Inside a robot's upper arm, a cable bundle has to be held at two places so that the twisting at shoulder and elbow doesn't travel along it. Each arm needs two clamps, so 2,400 a year.

The bundle is 16.5 mm thick and wears a slit foam sleeve, 20 mm outside. It lies on a flat machined land. Datum: the middle of that land, bundle along y. M4 threads, 9 mm deep, lie at x ±20. The cleared area round the land is 62 × 22 mm with round ends, and the arm's cover leaves 25 mm of height.

The clamp must grip without crushing the cables, and a fitter must be able to take it off with one hex key. Loads are a few newtons of pull and twist. Closed, dry space.

A hat-shaped strap does the job: two feet on the land and a bridge over the bundle. The bridge is 20 mm wide inside, the sleeve's own size, but only 19 mm high. The feet meet the land before the foam is squeezed more than 1 mm, so no fitter can crush the cables by overtightening.

The strip is 1.5 mm DC01 steel, 14 mm wide. It is laser-cut and bent four times with a 1.5 mm inside radius, which mild steel takes without cracking. At 2,400 a year this needs no stamping tool.

The feet make it 54 mm long, inside the 62 mm cleared. Their 4.5 mm holes lie 40 mm apart, far enough out for the screw heads to miss the bends. The top is at 20.5 mm, under the cover. It is tumbled, so no edge cuts the sleeve, then zinc plated.

CAD program (build123d, mm):

```python
"""Cable clamp."""

import math
from build123d import *

CLEAR = {3: 3.4, 4: 4.5, 5: 5.5, 6: 6.6}  # ISO 273 medium clearance holes
CLAMP_HOLES = [(20, 0), (-20, 0)]
CLAMP_WIDTH, CLAMP_T, CLAMP_HEIGHT, CLAMP_INSIDE, CLAMP_LENGTH = 14, 1.5, 19, 20, 54


def spot(at, xy, z, way=1):
    return Plane(at.from_local_coords((*xy, z)), x_dir=at.x_dir, z_dir=at.z_dir * math.copysign(1, way))


def drum(at, d, z0, z1, xy=(0, 0), end_d=None):
    """A cylinder, or a cone if it ends on another diameter."""
    foot = spot(at, xy, z0, z1 - z0)
    return Solid.make_cylinder(d / 2, abs(z1 - z0), foot) if end_d is None else Solid.make_cone(d / 2, end_d / 2, abs(z1 - z0), foot)


def holes(d, z0, z1, points, at=Plane.XY):
    add([drum(at, d, z0, z1, p) for p in points], mode=Mode.SUBTRACT)


leg, foot, top = CLAMP_INSIDE / 2 + CLAMP_T / 2, CLAMP_T / 2, CLAMP_HEIGHT + CLAMP_T / 2
with BuildPart() as clamp:
    with BuildSketch(Plane.XZ):
        with BuildLine():
            FilletPolyline((-CLAMP_LENGTH / 2, foot), (-leg, foot), (-leg, top), (leg, top), (leg, foot), (CLAMP_LENGTH / 2, foot), radius=1.5 * CLAMP_T)
        trace(line_width=CLAMP_T)
    extrude(amount=CLAMP_WIDTH / 2, both=True)
    holes(CLEAR[4], 0, CLAMP_T, CLAMP_HOLES)

result = clamp.part
```
